Six of these a year hold a walking robot's two body plates 114 mm apart. Each stands upright on its own axis and takes one countersunk M6 × 20 screw at each end, through a plate 8 mm thick. Parked with its load, the robot puts about 60 N down each post, and one leg pushing the plates opposite ways adds about 50 N sideways; a circuit board's edge passes 11 mm from the axis. Use is dry.

The plates need a fixed distance and square, broad end faces more than strength. I turn the post from 20 mm bright bar in 6061-T6: it is faced to 114 mm and tapped at both ends, and the bar's own surface stays. With a radius of 10 mm it clears the circuit board by 1 mm.

Sideways, 50 N at half the height gives 50 × 57 = 2,850 N mm at each end. Across the end face that pries with about 2,850 / 9.5 = 300 N, far less than an M6 screw clamps, so the joint stays closed.

The screw reaches 12 mm into the post. The thread is 16 mm deep, so the screw clamps before it runs out of thread. A 0.5 mm chamfer on the circular edges removes burrs that would tilt the post.

CAD program (CadQuery, mm):

```python
"""Post."""

from math import radians, tan
import cadquery as cq

GAP = 114  # between the plates
POST_D = 20
POST_THREAD = 16  # M6
PITCH = {3: 0.5, 4: 0.7, 5: 0.8, 6: 1.0, 8: 1.25, 10: 1.5}
DRILL_POINT = 118
LEAD_IN = 0.5


def drilled_depth(m, thread):
    """The tap drill's full diameter runs two pitches past the thread."""
    return thread + 2 * PITCH[m]


def tapped(m, thread):
    """The room of a blind tapped hole that goes down from z = 0."""
    core, depth = (m - PITCH[m]) / 2, drilled_depth(m, thread)
    return (
        cq.Workplane("XZ")
        .polyline([
            (0, 0),
            (0, -depth - core / tan(radians(DRILL_POINT / 2))),
            (core, -depth),
            (core, -thread),
            (m / 2, -thread),
            (m / 2, 0),
        ])
        .close()
        .revolve(360, (0, 0, 0), (0, 1, 0))
    )


post = cq.Workplane("XY").circle(POST_D / 2).extrude(GAP).edges("%CIRCLE").chamfer(LEAD_IN)
blind = tapped(6, POST_THREAD)
post = post.cut(blind.translate((0, 0, GAP))).cut(blind.rotate((0, 0, 0), (1, 0, 0), 180))

result = post
```
